- Closes the end of a drone's arm and holds a signal lamp there.
- Datum: the rim on which the lens's flange sits, z outward along the arm.
- Arm: carbon tube, 40 mm outside, 37 mm inside, ending at z = −18. Two M4 set screws come through its sides at z = −25, opposite each other. They also keep the motor from turning on the arm, and need something firm to end in.
- Lens: skirt 40 mm across and 10 mm deep, with pilots for two 2.2 mm screws at z = −5, on opposite sides, in line with the set screws; this sets which way up the lens stands.
- Circuit board: 39.6 mm across, 1.6 mm thick, directly behind the skirt. It gives off up to 2.4 W, and its lead comes out of the tube.
- Rain, hosing, vibration.
- 600 a year.

Up to 2.4 W must leave a small closed lamp, and two set screws need a firm seat. Both point to metal, so the base is a ring turned from 6061-T6, with four cross holes drilled afterwards.

A spigot 36.8 mm across goes 14 mm into the tube. At z = −25 it has two 3.3 mm holes in which the set screws' tips lock. The screws that key the motor so hold the lamp as well.

Outside the tube the ring is 43 mm across and covers the tube's cut end. Its front is bored to 40.2 mm for the lens's skirt, 11.6 mm deep: skirt plus board. The board lies on a ledge about 3 mm wide, which takes its heat out to the ring, and the skirt stands in front of it.

A 34 mm bore passes the lead and leaves 1.4 mm of wall in the spigot. Two 2.4 mm holes at z = −5 take the lens's screws.

Fitted dry, the lamp would not stand hosing: the lens's flange would only lie on the rim, the skirt has 0.1 mm of room all round, and the screws' holes lead inside. Flange and screws are therefore set in neutral-cure silicone, of the alkoxy kind, since the oxime kind can crack a polycarbonate lens. The board, whose back faces the tube, is lacquered on both sides once its lead is soldered on. Two coats of 0.05 mm lift the flange by 0.1 mm, which the silicone fills; the coat on the ledge makes the board about 2 °C warmer at 2.4 W.

The part in CadQuery (millimetres):

```python
"""Lamp base."""

import cadquery as cq

SPIGOT_D = 36.8
CLAMP_X = (-48, 28)
KEY_X = 21
KEY_SEAT = 3.3
LENS_X = 46
LENS_SKIRT = (40, 10)
LAMP_SCREW = -5
LAMP_D = 43
LAMP_SPIGOT = 14
BOARD_T = 1.6
LAMP_BACK, LAMP_FLOOR = CLAMP_X[1] - LENS_X, -LENS_SKIRT[1] - BOARD_T
LAMP_BASE = [(17, LAMP_BACK - LAMP_SPIGOT), (SPIGOT_D / 2 - 0.5, LAMP_BACK - LAMP_SPIGOT), (SPIGOT_D / 2, LAMP_BACK - LAMP_SPIGOT + 0.5), (SPIGOT_D / 2, LAMP_BACK), (LAMP_D / 2, LAMP_BACK), (LAMP_D / 2, 0),
             (LENS_SKIRT[0] / 2 + 0.4, 0), (LENS_SKIRT[0] / 2 + 0.1, -0.3), (LENS_SKIRT[0] / 2 + 0.1, LAMP_FLOOR), (17, LAMP_FLOOR)]


def make_lamp_base():
    """The lens's flange and screws are set in alkoxy silicone, against hosing."""
    base = cq.Workplane("XZ").polyline(LAMP_BASE).close().revolve(360, (0, 0, 0), (0, 1, 0))
    screws = cq.Workplane("XZ").moveTo(0, LAMP_SCREW).circle(2.4 / 2).extrude(LAMP_D, both=True)
    keys = cq.Workplane("XZ").moveTo(0, KEY_X - LENS_X).circle(KEY_SEAT / 2).extrude(LAMP_D, both=True)
    return base.cut(screws).cut(keys)


result = make_lamp_base()
```
